- Purpose: carry one of four loops by which a fork truck lifts a robot arm of up to 650 kg. It comes off after transport.
- Datum: x runs outward from the robot's centre line; z = 0 is the seat on the base.
- Base: an iron seat, flat from x = 233 to 283 and 85 mm wide, with a step up at its inner end. Two M12 threads at x = 252, 24 mm either side of the middle.
- Loop: a steel box 170 mm wide (x = 290 to 460) and 94 mm long, to be joined on top. The fork may sit 10 mm off its middle.
- Gusset: 8 mm thick, on the middle line from x = 238 to 290.
- Load: two loops may carry everything, so 3.2 kN upward.
- Quantity: 400 a year.

Lifting bends this piece about its two screws. The lever from x = 252 to a fork at x = 385 is 133 mm, so the moment is 3,200 x 0.133 = 426 N m.

I choose a plain bar of 15 mm S235 plate, 80 mm wide. Across the two 13.5 mm holes 53 mm is left, with a section modulus of 53 x 15² / 6 = 1,990 mm³. That gives 214 MPa, under the yield of 235, and leaves out the gusset's help. A 12 mm plate would reach 335 MPa.

The bar runs from x = 234, 1 mm clear of the step, to x = 448 under the loop. The loop overhangs it by 7 mm on each side, which leaves a ledge for the fillet weld. S235 welds without preheating at this thickness.

Laser cutting gives outline and holes in one pass. The piece is tumbled, welded to loop and gusset, and painted.

CAD program (CadQuery, mm):

```python
"""Fork arm."""

import cadquery as cq

CLEARANCE = {3: 3.4, 4: 4.5, 5: 5.5, 6: 6.6, 8: 9, 10: 11, 12: 13.5, 16: 17.5}

FORK_ARM = (234, 448, 80, 15)
FORK_SCREWS = (12, [(252, s) for s in (24, -24)])

start, end, width, thick = FORK_ARM
size, points = FORK_SCREWS

arm = (
    cq.Workplane("XY", origin=(start, 0, 0))
    .box(end - start, width, thick, centered=(False, True, False))
    .edges("|Z and <X").fillet(12)
    .edges("|Z and >X").fillet(3)
    .faces(">Z").workplane(origin=(0, 0, thick))
    .pushPoints(points)
    .hole(CLEARANCE[size])
)

result = arm
```
